- An idler in a servo's gear train. It takes 39 mN m from one pinion and passes 100 mN m on to a wheel further back, at the peak.
- Turns on a fixed 0.995 mm hardened pin, between a gear's end (datum, 0) and a shim at 6.33 mm.
- Driving pinion, axis 3.35 mm away: 10 teeth, module 0.18, 25 degrees, shift +0.3, reaching to 1.40 mm; it turns 2.7 times as fast. Backlash 0.015 mm.
- Driven wheel, axis 3.7 mm away on the other side: 20 teeth, module 0.25, 25 degrees, shift −0.39, from 4.70 to 6.30 mm; it turns half as fast. Backlash 0.006 mm.
- In front of that wheel, on its axis, a 3.08 mm pinion from 1.53 mm.
- Room: 5.5 mm across to 1.5 mm, then 3.5 mm.
- 2,000 a year, greased.

The speeds settle the teeth: a 27-tooth wheel for the driving pinion, and a 10-tooth pinion for the driven wheel. The two meshes lie over 3 mm apart along the pin, so this gear is long, 6.27 mm in all.

The wheel is 5.15 mm across and 1.2 mm wide. It must end before 1.53 mm, since it would overlap the neighbouring pinion. From there a solid hub reaches back to the second mesh and leaves 1.9 mm of teeth free. The hub tapers from 3.2 to 3.1 mm so that it draws from the mould, and clears its 3.5 mm room.

One-piece moulding in 16MnCr5 avoids a joint that would have to carry 100 mN m. Case-hardening is for the pinion's flanks, which see about 2,400 MPa at the peak.

The bore is moulded undersize and honed to 1.0 mm after hardening, 0.005 mm over the pin. A dimple 0.1 mm deep in the wheel's face keeps the gate's stub off the gear in front.

CAD program (CadQuery, mm):

```python
"""Gear D. The wheel's front face is z = 0, 0.03 behind the brief's datum, and the pinion points to -z."""

import math
import cadquery as cq

EDGE = 0.1  # chamfer of outer edges, tooth ends and small bores
STUB = 0.9  # modules: the pinions' short tips keep a land that the mould fills


class Gear:
    def __init__(self, module, teeth, shift, pressure, backlash, addendum=STUB, foot=0.85):
        self.module = module
        self.teeth = teeth
        self.shift = shift
        self.pressure = pressure
        self.backlash = backlash
        self.addendum = addendum
        self.foot = foot  # how deep the flank runs, in modules


CENTRES = (3.2, 3.35, 3.7, 4)  # motor to pin 1, pin 1 to 2, pin 2 to 3, pin 3 to the output


def involute(angle):
    return math.tan(angle) - angle


def mate(pinion, teeth, centres):
    """The wheel for a pinion, shifted to suit the distance between their axes."""
    alpha, both = math.radians(pinion.pressure), pinion.teeth + teeth
    working = math.acos(pinion.module * both / 2 * math.cos(alpha) / centres)
    shift = (involute(working) - involute(alpha)) * both / (2 * math.tan(alpha)) - pinion.shift
    return Gear(pinion.module, teeth, shift, pinion.pressure, pinion.backlash, addendum=1, foot=0.65)


FREE_MESH, GRADED_MESH, CLOSE_MESH = 0.03, 0.015, 0.006
MOTOR_PINION = Gear(0.15, 11, 0.35, 20, FREE_MESH)
PINION = {"A": Gear(0.15, 11, 0.35, 20, FREE_MESH), "B": Gear(0.15, 13, 0.35, 20, FREE_MESH), "C": Gear(0.18, 10, 0.3, 25, GRADED_MESH),
          "D": Gear(0.25, 10, 0.2, 25, CLOSE_MESH), "E": Gear(0.25, 10, 0.25, 25, CLOSE_MESH)}
WHEEL = {"A": mate(MOTOR_PINION, 32, CENTRES[0]), "B": mate(PINION["A"], 34, CENTRES[1]), "C": mate(PINION["B"], 32, CENTRES[1]),
         "D": mate(PINION["C"], 27, CENTRES[1]), "E": mate(PINION["D"], 20, CENTRES[2])}
FACE = {"A": 0.5, "B": 0.5, "C": 0.7, "D": 1.2, "E": 1.6}
OUTPUT_FACE = 2.9
GATE_R = 1.45  # the gate's stub lies in a dimple of each wheel
GATE_DIMPLE = (0.9, 0.1)
PIN_OF = {"A": 1, "B": 2, "C": 1, "D": 2, "E": 3}
PIN_BORE = {1: 0.8, 2: 1, 3: 1}  # of the gears and of both cases
FREE_BORE = {"A": 0.01, "B": 0.01}  # more, in the fast gears that share these pins ungraded
END_PLAY = 0.03
SHIM_T = 0.1
SHIM_GAP = END_PLAY + SHIM_T  # thicker or thinner shims set each stack's end play
WHEEL_GAP = 0.3  # wheels that overlap stay 0.18 apart when their stacks float
SHAFT_PLAY = 0.1  # the output's end play, so that the case screws never preload its bearings
HUB_D = (3.2, 3.1)  # gear D's drafted hub carries its pinion past the output gear
ROOF_AT = 1.2
WHEEL_AT = {"A": ROOF_AT + SHIM_GAP}
for before, after in ("AB", "BC", "CD"):
    WHEEL_AT[after] = WHEEL_AT[before] + FACE[before] + WHEEL_GAP
DECK_AT = WHEEL_AT["D"] + FACE["D"] + WHEEL_GAP
RECESS_AT = DECK_AT - SHIM_GAP
OUTPUT_GEAR_AT = RECESS_AT + 2 * SHAFT_PLAY
WHEEL_AT["E"] = OUTPUT_GEAR_AT + OUTPUT_FACE + 2 * SHAFT_PLAY
FLOOR_AT = WHEEL_AT["E"] + FACE["E"] + SHIM_GAP
PINION_END_AT = {"A": WHEEL_AT["C"] - END_PLAY, "B": WHEEL_AT["D"] - END_PLAY, "C": DECK_AT - SHIM_GAP, "D": FLOOR_AT - SHIM_GAP}
PINION_L = {stage: end - WHEEL_AT[stage] - FACE[stage] for stage, end in PINION_END_AT.items()} | {"E": WHEEL_AT["E"] - RECESS_AT - SHIM_GAP}
HUB_L = PINION_L["D"] - FACE["E"] - WHEEL_GAP


def polar(radius, angle):
    return radius * math.cos(math.radians(angle)), radius * math.sin(math.radians(angle))


def tip_d(gear):
    return gear.module * (gear.teeth + 2 * gear.addendum + 2 * gear.shift)


def foot_d(gear):
    """Where the flanks end and the root's fillet begins."""
    return gear.module * (gear.teeth - 2 * gear.foot + 2 * gear.shift)


def flank(gear, foot, tip):
    """Five points (radius, degrees from the tooth's middle) of an involute flank."""
    alpha = math.radians(gear.pressure)
    pitch_r = gear.module * gear.teeth / 2
    base_r = pitch_r * math.cos(alpha)
    half = (gear.module * (math.pi / 2 + 2 * gear.shift * math.tan(alpha)) - gear.backlash / 2) / (2 * pitch_r) + involute(alpha)
    start = max(base_r, foot)
    radii = [start + (tip / 2 - start) * (k / 4) ** 1.5 for k in range(5)]
    return [(r, math.degrees(half - involute(math.acos(min(base_r / r, 1))))) for r in radii]


def toothed(gear):
    """A gear's section with full round roots, with a tooth on +x."""
    foot, tip = foot_d(gear) / 2, tip_d(gear)
    side, step = flank(gear, foot, tip), 360 / gear.teeth
    heel, crest = side[0][1], side[-1][1]
    undercut = side[0][0] > foot + 1e-6
    section = cq.Workplane("XY").moveTo(*polar(foot, -heel))
    for k in range(gear.teeth):
        middle = k * step
        rising = [polar(r, middle - a) for r, a in side]
        falling = [polar(r, middle + a) for r, a in reversed(side)]
        if undercut:
            section = section.lineTo(*rising[0])
        section = (
            section.spline(rising[1:], includeCurrent=True)
            .threePointArc(polar(tip / 2, middle), polar(tip / 2, middle + crest))
            .spline(falling[1:], includeCurrent=True)
        )
        if undercut:
            section = section.lineTo(*polar(foot, middle + heel))
        section = section.tangentArcPoint(polar(foot, middle + step - heel), relative=False)
    return section.close()


def teeth(gear, length, lead_in=EDGE):
    """A toothed length from z = 0 down, chamfered at its lower end."""
    r = tip_d(gear) / 2
    chamfer = (
        cq.Workplane("XZ")
        .polyline([(r - 2 * lead_in, -length - lead_in), (r + lead_in, -length - lead_in), (r + lead_in, 2 * lead_in - length)])
        .close()
        .revolve(360, (0, 0, 0), (0, 1, 0))
    )
    return toothed(gear).extrude(-length).cut(chamfer)


def gear_bore(stage):
    return PIN_BORE[PIN_OF[stage]] + FREE_BORE.get(stage, 0)


stage = "D"
bore = gear_bore(stage)
mouth = bore + 2 * EDGE

hub = cq.Solid.makeCone(HUB_D[0] / 2, HUB_D[1] / 2, HUB_L, pnt=cq.Vector(0, 0, -FACE[stage]), dir=cq.Vector(0, 0, -1))

result = (
    teeth(WHEEL[stage], FACE[stage])
    .union(teeth(PINION[stage], PINION_L[stage]).translate((0, 0, -FACE[stage])))
    .union(cq.Workplane(obj=hub))
    .faces(">Z").workplane(origin=(0, 0, 0)).cskHole(bore, mouth, 90)
    .faces("<Z").workplane(origin=(0, 0, 0)).cskHole(bore, mouth, 90)
    .faces(">Z").workplane(origin=(GATE_R, 0, 0)).hole(*GATE_DIMPLE)
)
```
